- The control door of a generator set is held by a long sliding pawl. Its latch supports it only at one end; this part steadies it near the striker.
- Datum: the door's outer face for depth, the latch's middle for distance toward the free edge.
- Pawl: 16 mm deep, from 51 to 67 mm, and 12 mm high. It slides 13.5 mm lengthways and must run freely.
- The pawl's nearer screw is at 33 mm and it bears on the striker at 155 mm. The support belongs at about 133.5 mm: the pawl's bevelled tip, drawn back, comes to 138.5 mm.
- The part stands on the inside of the door's 2 mm steel skin. It may reach 140 mm deep, or it strikes the frame as the door swings.
- Load: 570 N at the striker, from seal and a tug on the locked door. At the support that is 570 x 122 / 100.5 = 690 N, away from the skin.
- Outdoor air behind a sealed door.
- One per set, 300 a year.

Left alone, the pawl would hang far out from its latch and bend when someone pulls at the door. An angle bracket with a slot takes the force close to the striker. It is laser cut from 3 mm DC01, folded once, and welded to the door's skin before powder coating.

The slot is 17 x 13.5 mm, which gives the pawl 0.5 mm on each side in depth and 0.75 mm in height. Powder takes up to 0.1 mm of it, and the 0.4 and 0.65 mm left are more than a folded and welded bracket may stray, some 0.3 mm in depth and 0.5 mm in height, so the pawl runs freely. A slot of 16.5 x 12.5 mm would leave only 0.15 mm on each side after coating, and the pawl could jam.

The upright ends 78 mm behind the door's outer face, so 10.5 mm of metal closes the slot at the far side, where the pawl pushes. As a beam over the 13.5 mm slot it sees 690 x 13.5 / 4 = 2,329 N mm on 55 mm³, or 42 MPa.

The foot is 25 mm wide and 100 mm long. The length spreads the 690 N along the thin skin.

CAD program (OpenSCAD, mm):

```openscad
// Pawl guide. x = 0 is the upright's face toward the door's free edge, 135 mm from the latch's middle;
// y is the depth from the door's outer face, and z = 0 the pawl's middle height.

$fn = 96;

SHEET = 2;
JAMB = 44;
STRIKER_T = 5;
PAWL_H = 16;
PAWL_T = 12;
PAWL_Y = JAMB + SHEET + STRIKER_T;
GUIDE_W = 100;
GUIDE_H = 78;
GUIDE_FOOT = 25;
GUIDE_T = 3;
GUIDE_PLAY = [1, 1.5];  // in depth and height, both sides together, before coating
eps = 0.01;

// Points of an arc about a centre, from angle a0 to a1.
function arc(centre, r, a0, a1, steps = $fn / 4) =
    [for (k = [0 : steps])
        let (a = a0 + (a1 - a0) * k / steps)
        centre + r * [cos(a), sin(a)]];

// The section of the bent sheet, with inside radius r at the bend.
module sheet_section(t, r) {
    bend = [-(r + t), SHEET + r + t];
    polygon(concat(
        [[-GUIDE_FOOT, SHEET]],
        arc(bend, r + t, -90, 0),
        [[0, GUIDE_H], [-t, GUIDE_H]],
        arc(bend, r, 0, -90),
        [[-GUIDE_FOOT, SHEET + t]]
    ));
}

difference() {
    linear_extrude(GUIDE_W, center = true)
        sheet_section(GUIDE_T, GUIDE_T);

    // Pawl window
    translate([-GUIDE_T / 2, PAWL_Y + PAWL_H / 2, 0])
        cube([GUIDE_T + 2 * eps, PAWL_H + GUIDE_PLAY[0], PAWL_T + GUIDE_PLAY[1]], center = true);
}
```
